This lid closes a case of electronics and battery on a walker's back, sheds rain, and holds the battery still. The case's rim is 134 by 138 mm with corners of radius 6, and from its centre, with y up, M3 threads lie at (±61, 63), (±61, −5), (±61, −63) and (±20, 72), the last two in lugs 10 mm wide; a foam seal on the rim needs a gap of exactly 1 mm. A foam pad of 100 by 56 mm, centred at y 32, pushes the lid outward with 20 kPa, and a wall inside at y −13 ends 5 mm below the lid's inner face; the case is sintered nylon, its far screws are 175 mm apart, and 20 lids are needed a year.

The foam pushes with 0.02 × 5,600 = 112 N, all in the upper half, so the lid must not bow there and open the seal. It is 6 mm thick, with a rib 2 mm wide and 4.5 deep across it at y −13, which stops 0.5 mm above the inner wall. A second rib runs down from it. The two lugs hold the upper edge between its corners.

At 3 mm the lid would be too limp. A plain plate 122 mm square and 3 mm thick, of sintered PA12 with 1,650 MPa and held all round, bows by 0.004 × 112 × 122² / 4,400 = 1.5 mm. The ribs take off a little, but the lower edge has no screw for 122 mm and would rise with the middle, by an estimated 0.5 to 1 mm; the seal, 1.5 mm thick when free, can follow only 0.5. Twice the thickness cuts the bow to an eighth, about 0.2 mm, which the seal can follow, and adds about 55 g. The lid takes M3 × 12 screws, which reach 5 mm into the case.

Each screw tightens on a spacer 1 mm high and 6 across, which sets the seal's gap whatever the torque.

Lid and case are both sintered, and may shrink differently. Holes of 3.6 mm give each M3 screw 0.3 mm either way, 0.6 between the far pair, and the skirt stands 0.3 mm clear of the case. The skirt is 1.1 mm thick and overlaps the rim by 1 mm, so rain drips past the joint. PA12 needs no mould for 20 a year.

The part in CadQuery (millimetres):

```python
"""Rear lid, as it lies on the case: y is down, and z runs outward from the case's back, with the rim at z = 24."""

import cadquery as cq

WALL = 2
SPACER_H = 1
SPACER_D = 6
BOSS_D = 8
REAR_W = 134
REAR_H = 138
REAR_D = 24
DIVIDER_Y = 13
LID_T = 6  # at 3 the battery's cushion would bow the lid off its seal; takes M3 x 12 screws
LUG_X = 20
LUG_OUT = 3
LUG_D = 10
LID_HOLE, SKIRT_GAP = 3.6, 0.3  # ISO 273 coarse, and as much room in the skirt: lid and case are sintered, and their far screws are 175 apart
REAR_SCREWS = [(x * (REAR_W / 2 - 6), y * (REAR_H / 2 - 6)) for x in (-1, 1) for y in (-1, 1)]
LID_POSTS = REAR_SCREWS + [(x, DIVIDER_Y - 8) for x, y in REAR_SCREWS[::2]]
LID_LUGS = [(side * LUG_X, -REAR_H / 2 - LUG_OUT) for side in (-1, 1)]
LID_SCREWS = LID_POSTS + LID_LUGS
LID_Z, SKIRT_T, SKIRT_H, LID_RIB = REAR_D + SPACER_H, 1.1, 2, 4.5


def rear_rim(grow=0):
    """The case's outline with its lugs, and so much more."""
    return (
        cq.Sketch()
        .rect(REAR_W + 2 * grow, REAR_H + 2 * grow)
        .vertices()
        .fillet(6 + grow)
        .reset()
        .push([(x, -REAR_H / 2) for x, y in LID_LUGS])
        .slot(2 * LUG_OUT, LUG_D + 2 * grow, angle=90)
        .reset()
        .clean()
    )


# its skirt sheds the rain; the screws tighten on the spacers
skirt_plane = cq.Workplane("XY", origin=(0, 0, LID_Z - SKIRT_H))
lid = (
    skirt_plane.placeSketch(rear_rim(SKIRT_GAP + SKIRT_T))
    .extrude(SKIRT_H + LID_T)
    .faces(">Z")
    .edges()
    .chamfer(1)
    .cut(skirt_plane.placeSketch(rear_rim(SKIRT_GAP)).extrude(SKIRT_H))
)

rib_plane = cq.Workplane("XY", origin=(0, DIVIDER_Y, LID_Z - LID_RIB))
lid = lid.union(
    rib_plane.box(REAR_W - 2 * BOSS_D, WALL, LID_RIB, centered=(True, True, False))
).union(
    rib_plane.box(WALL, REAR_H / 2 - DIVIDER_Y - BOSS_D, LID_RIB, centered=(True, False, False))
)

spacers = (
    cq.Workplane("XY", origin=(0, 0, LID_Z - SPACER_H))
    .pushPoints(LID_SCREWS)
    .circle(SPACER_D / 2)
    .extrude(SPACER_H)
)
lid = (
    lid.union(spacers)
    .faces(">Z")
    .workplane(origin=(0, 0, 0))
    .pushPoints(LID_SCREWS)
    .hole(LID_HOLE)
)

result = lid
```
